- Holds a swivel castor at or just beyond the edge of a 12 mm wooden chassis. Four to a robot, 200 a year.
- Datum: the castor's stem axis, x inward; z = 0 is the chassis's underside.
- Castor: stem M8 x 12, collar 18 across, which must sit at z = -12. Its wheel trails 15 mm and swings all round; its hood reaches up to z = -20.
- Chassis: the edge lies up to 15 mm inward of the stem. M5 threads at x = 30 and 64; a square recess of 12.4 mm, corners R3, at x = 47. Screws are 16 long, with heads 2.75 high.
- Load: a foot on the platform can send 500 N up through one castor; tipping brings about 80 N.
- Near the floor, in view, often wet.

The arm is a short cantilever with a threaded end, milled from 6061 flat bar and anodised black.

Its head is 12 mm thick. That puts the collar at the right height and gives the stem its full 12 mm of thread, 1.5 diameters. Past x = 12 the arm steps down to 7 mm, with a 2 mm radius in the corner. This saves 16 g, lets the screws reach 9 mm into the chassis and keeps their heads more than 10 mm above the hood.

The width of 20 mm carries the whole collar. With the wheel trailing outward, 500 N has a lever of 45 mm to the outer screw hole. There 14.5 x 7 mm remains, and the stress is at most 190 MPa, of about 240.

A 12 mm square tenon, 3 mm high, fits the recess with 0.4 mm of play and sets the arm's direction.

CAD program (CadQuery, mm):

```python
"""Castor arm. It hangs below z = 0 and carries a castor past the chassis's edge, in a head as thick as the stem is long."""

import cadquery as cq

M5_HOLE = 5.5
ROUTED_R = 3
STEM_D, STEM_L = 8, 12  # M8
CASTOR_ARM_W, CASTOR_ARM_T, CASTOR_ARM_STEP, CASTOR_ARM_R, CASTOR_ARM_HOLES = 20, 7, 12, 2, (30, 64)  # from the stem inward
TENON_AT = sum(CASTOR_ARM_HOLES) / 2
TENON = 12
TENON_H = 3
CHAMFER = 0.5

end = CASTOR_ARM_HOLES[1] + CASTOR_ARM_W
step = (
    cq.Workplane("XY")
    .box(end - CASTOR_ARM_STEP, 2 * CASTOR_ARM_W, STEM_L - CASTOR_ARM_T, centered=(False, True, False))
    .edges("<X and >Z")
    .fillet(CASTOR_ARM_R)
    .translate((CASTOR_ARM_STEP, 0, -STEM_L))
)
tenon = (
    cq.Workplane("XY")
    .center(TENON_AT, 0)
    .rect(TENON, TENON)
    .extrude(TENON_H)
    .edges("|Z")
    .fillet(ROUTED_R)
    .faces(">Z")
    .edges()
    .chamfer(CHAMFER)
)
arm = (
    cq.Workplane("XY")
    .center(CASTOR_ARM_HOLES[1] / 2, 0)
    .slot2D(CASTOR_ARM_HOLES[1] + CASTOR_ARM_W, CASTOR_ARM_W)
    .extrude(-STEM_L)
    .cut(step)
    .union(tenon)
    .faces("<Z")
    .workplane(origin=(0, 0, 0))
    .cskHole(STEM_D, STEM_D + 2 * CHAMFER, 90)  # M8
    .copyWorkplane(cq.Workplane("XY"))
    .pushPoints([(x, 0) for x in CASTOR_ARM_HOLES])
    .hole(M5_HOLE)
)

result = arm
```
